- Crane point on the turret of a welding robot, for taking the arm off its mount.
- At worst the whole arm, 170 kg, hangs from it: 1.67 kN straight up.
- Datum: waist axis x=y=0, robot's foot z=0.
- It sits on a vertical machined face at y=−143, which spans z=158 to 216, with M6 threads at x=1 and x=31, z=204.
- A motor stands behind it from z=216 to 381. Its side is at y=−136.
- A 6 mm encoder lead runs between that side and this part, at y=−139.7, near z=245.
- The shackle needs a 28 mm hole, clear of that face, near x=44, z=327.
- The turret has a lifting eye of its own, at x=−135, y=33, z=457.
- A steel strip 84 × 20 × 8 mm is welded across its foot, at z=172 to 180.
- One per robot, 800 robots a year.

The pull and both screws lie almost in one plane, so a flat plate does the job. I laser cut it from 12 mm S235, which also welds well to the strip. It stays at y=−143 and beyond, and so passes the motor with a gap of 6.6 mm, which the encoder lead all but fills.

The eye has a 28 mm radius round its 28 mm hole. That leaves 14 mm of steel on each side: 1,670 / (2 × 14 × 12) = 5.0 MPa.

The screws are loaded more. The hook is 28 mm to the side of their middle, and they are 30 mm apart. The nearer one takes 835 + 1,670 × 28/30 = 2.4 kN, about 120 MPa in shear on an M6. The foot is 85 mm wide to carry the strip, and the plate narrows toward the eye. It is powder coated after welding.

All this holds only for a pull along the plate. The arm's weight lies near the waist axis, some 140 mm behind the plate and about level with the eye. Hung from this eye alone, the arm tips over and pulls across the plate, with 1,670 × (327 − 204) = 205,000 N mm at the screws. An 8 mm plate would see up to 268 MPa there, and S235 yields at 235. At 12 mm it is 205,000 N mm on (85 − 2 × 6.6) × 12² / 6 = 1,723 mm³, or 119 MPa. The plate then pries on its lower edge, at z=167, and pulls the screws with 1,670 × (327 − 167) / (204 − 167) = 7.2 kN. That is 360 MPa if one M6 took it all, a third of what class 12.9 bears. The screws are M6 × 20, which puts 8 mm of thread into the turret.

The plate outlasts such a lift, but the arm still tips, and can crush someone. So this eye must never lift alone: the turret's own eye and the upper arm need slings too, before the arm leaves its mount. A label on the plate says so.

The part in FreeCAD (millimetres):

```python
"""Lifting bracket, drawn flat: X is the robot's x, Y is its height z, and Z runs outward, toward -y, from the machined face at y=-143."""

import math
import FreeCAD as App
import Part
from FreeCAD import Vector

CLEARANCE = {3: 3.4, 4: 4.5, 5: 5.5, 6: 6.6, 8: 9, 10: 11, 16: 18}
LIFTING_T = 12  # stays straight even if the arm tips over and pulls across it
LIFTING_SCREWS = [(1, 204), (31, 204)]


def grid(at, size):
    """The four corners of a bolt rectangle."""
    return [(at[0] + i * size[0] / 2, at[1] + j * size[1] / 2) for i, j in ((-1, -1), (1, -1), (1, 1), (-1, 1))]


def contour(circles):
    """An outline of arcs (x, y, r), anticlockwise, joined by their tangents; a negative radius is a hollow."""
    arcs = [(Vector(x, y, 0), r) for x, y, r in circles]
    following_arcs = arcs[1:] + arcs[:1]
    tangents = []
    for (a, ra), (b, rb) in zip(arcs, following_arcs):
        heading = math.atan2(b.y - a.y, b.x - a.x) + math.asin((ra - rb) / (b - a).Length)
        outward = Vector(math.sin(heading), -math.cos(heading), 0)
        tangents.append((a + outward * ra, b + outward * rb))
    edges = []
    for (start, end), (following, _), (center, r) in zip(tangents, tangents[1:] + tangents[:1], following_arcs):
        middle = center + ((end - center) + (following - center)).normalize() * abs(r)
        edges.append(Part.LineSegment(start, end).toShape())
        edges.append(Part.Arc(end, middle, following).toShape())
    return Part.Face(Part.Wire(edges))


def pierce(spots, d):
    """Round holes through the plate."""
    return [Part.makeCylinder(d / 2, thickness + 2, Vector(x, y, -1)) for x, y in spots]


thickness = LIFTING_T

flat = contour([(-36, 170, 3), (43, 170, 3), (66, 262, -20), (44, 327, 28), (-29, 244, 10)])
holes = pierce([(44, 327)], 28)  # for a shackle
holes += pierce([(16, 189)], 20)
holes += pierce(LIFTING_SCREWS, CLEARANCE[6])
holes += pierce(grid((7, 219), (58, 58)), 6.6)

result = flat.extrude(Vector(0, 0, thickness)).cut(holes)
Part.show(result)
```
